A magnet rotor turns at 5000 rpm and has to be balanced in two planes, one at each end. Design the piece that provides the metal for this; both ends use it.

- Shaft seat: 24.02 mm diameter. No key is available here.
- One face meets the ends of the magnets, which reach 57 mm diameter. The binding tape over them also runs onto this piece.
- Allow for 27 g mm of unbalance in each plane, corrected by removing metal from the outer face.
- It must not lead flux between neighbouring magnet poles.
- It must keep its grip when the rotor is 80 K above room temperature.
- 5 mm of shaft length is available for it.
- Needed: 4,000 a year.

Aluminium 6061-T6 is non-magnetic and drills cleanly. The ring is turned to 57 mm outside, level with the magnets, so the tape runs straight across the joint. It uses the full 5 mm of length.

A flat-bottomed 6 mm hole, 4.2 mm deep, removes 0.32 g. At 22 mm from the axis that is 7 g mm, so five neighbouring holes can correct 27 g mm even after allowing for their spread.

With no key, the ring relies on a shrink fit. Its bore is 23.96 mm, 0.06 mm under the shaft. At 80 K above room temperature, aluminium outgrows steel by about 0.02 mm, leaving 0.04 mm of grip. Heating the ring by 150 K opens the bore by 0.08 mm for assembly. Both faces are alike, so it fits either end.

The part in CadQuery (millimetres):

```python
"""Balance ring."""

import cadquery as cq

LEAD_IN, EDGE_BREAK = 0.5, 0.3
MAGNET_D = 57
RING_T = 5
SEAT_D, SLEEVE_FIT, RING_FIT = 24, 0.02, 0.06  # the aluminium rings lose 0.02 of their fit when warm
RING_BORE = SEAT_D + SLEEVE_FIT - RING_FIT


def turned(points):
    """The solid that an outline of (radius, z) sweeps about z."""
    return cq.Workplane("XZ").polyline(points).close().revolve(360, (0, 0), (0, 1))


def ring_outline(bore, outside, length, inner=LEAD_IN, outer=EDGE_BREAK):
    """The section of a plain ring with all four edges broken."""
    a, b = bore / 2, outside / 2
    return [(a + inner, 0), (b - outer, 0), (b, outer), (b, length - outer), (b - outer, length), (a + inner, length), (a, length - inner), (a, inner)]


result = turned(ring_outline(RING_BORE, MAGNET_D, RING_T))
```
